Job: close the top of a water cannon's pan swivel, hold its upper bearing, and stop the turning at 90° to either side.

Heights are from the swivel's lower face, in mm. The housing ends at 76 with a 150 bore, and has four through holes for M8 screws on a 164 circle. The bearing's cup is 125 x 18 with its lower face at 59. Above it the spindle's collar, 124.6 across, carries an O-ring at 87. The worm wheel's rim, 148 across, ends at 55, and its hub at 58.8 within a diameter of 97. A worm 34.5 thick crosses at height 45, 85 from the axis.

A finger on the spindle, 20 wide and reaching to radius 74, sweeps between heights 91 and 96. Its middle position points away from the worm, midway between two of the screws. The drive can push it against a stop with 125 N m. Rain, spray and grit reach the top. 200 a year.

One bore can serve both bearing and seal. It is 124.98 mm from height 59 to the top at 90: the cup sits at the bottom, and the O-ring runs on the upper 13 mm. Pressed in cold, the cup would score that face on its way down. So the cover is first warmed by 80 °C, which opens the bore by 0.17 mm, and the cup drops in. That running face is wet, so the cover is 304, turned from hollow bar and passivated.

A 3 mm lip with a 114 mm opening carries the cup. The outside has three steps. The 180 mm rim lies on the housing, and a 149.9 mm pilot centres it. Below height 66 the skirt shrinks to 140 mm, which clears the worm by about 1.6 mm.

The top stays 1 mm under the finger. Two 10 mm dowel pins are pressed 11 mm deep into reamed holes at radius 71, at 102° to either side of the finger's middle position. That is 90° plus 12° for half the widths of finger and pin. The finger's flat side meets a pin 71 x cos 12.2° = 69.4 mm out, so at 125 N m the pin takes 125 / 0.0694 = 1.80 kN, or 23 MPa in shear. Bending is worse: at the finger's top edge, 6 mm above the cover, that load makes 1,800 x 6 / 98 = 110 MPa, about half of the 205 MPa at which soft 304 yields.

The model, in FreeCAD:

```python
"""Pan cover."""

import math
import FreeCAD as App
import Part
from FreeCAD import Vector

PAN_RANGE = (-90, 90)
SWIVEL_R = 90
SWIVEL_H = 76
COVER_T = 14
SWIVEL_PCD = 164
COVER_TOP = SWIVEL_H + COVER_T
RACE_Z = (8, 59)
RACE_D = 125
RIB_D = 114
RIB_T = 3
WHEEL_ROOM = 150
FINGER_W = 20
STOP_R = 71
STOP_D = 10
STOP_SEAT = 9.97
STOP_SUNK = 11
WORM_Z = 45
PRESS = 0.02  # interference of the bearing's seat
SIDES = (-1, 1)


def polar(r, angle, z=0):
    return Vector(r * math.cos(math.radians(angle)), r * math.sin(math.radians(angle)), z)


def circle_of(count, pcd, z=0, start=0):
    return [polar(pcd / 2, start + 360 * k / count, z) for k in range(count)]


STOP_ASIDE = math.degrees(math.asin((FINGER_W + STOP_D) / 2 / STOP_R))


def drill(shape, d, depth, places):
    return shape.cut([Part.makeCylinder(d / 2, depth, p - Vector(0, 0, depth)) for p in places])


hole = 9
pins = [polar(STOP_R, 180 + end + s * STOP_ASIDE, COVER_TOP) for s, end in zip(SIDES, PAN_RANGE)]

start = RACE_Z[0 + 1] - RIB_T
edge = 0.5
neck_r, neck_top = 140 / 2, WORM_Z + 21
room_r = (WHEEL_ROOM - 0.1) / 2
rib_r = RIB_D / 2
seat_r = (RACE_D - PRESS) / 2

# The half section. Corners that face an end get a lead-in.
points = [
    # outside, going up
    (neck_r - edge, start),
    (neck_r, start + edge),
    (neck_r, neck_top),
    (room_r - edge, neck_top),
    (room_r, neck_top + edge),
    (room_r, SWIVEL_H),
    (SWIVEL_R - edge, SWIVEL_H),
    (SWIVEL_R, SWIVEL_H + edge),
    (SWIVEL_R, COVER_TOP - edge),
    (SWIVEL_R - edge, COVER_TOP),
    # bore, going down
    (seat_r + edge, COVER_TOP),
    (seat_r, COVER_TOP - edge),
    (seat_r, RACE_Z[1]),
    (rib_r + edge, RACE_Z[1]),
    (rib_r, RACE_Z[1] - edge),
    (rib_r, start + edge),
    (rib_r + edge, start),
]
section = Part.Face(Part.makePolygon([Vector(r, 0, z) for r, z in points + points[:1]]))

part = section.revolve(Vector(0, 0, 0), Vector(0, 0, 1), 360)
part = drill(part, hole, COVER_T, circle_of(4, SWIVEL_PCD, COVER_TOP, 45))
part = drill(part, STOP_SEAT, STOP_SUNK, pins)

result = part
Part.show(result)
```
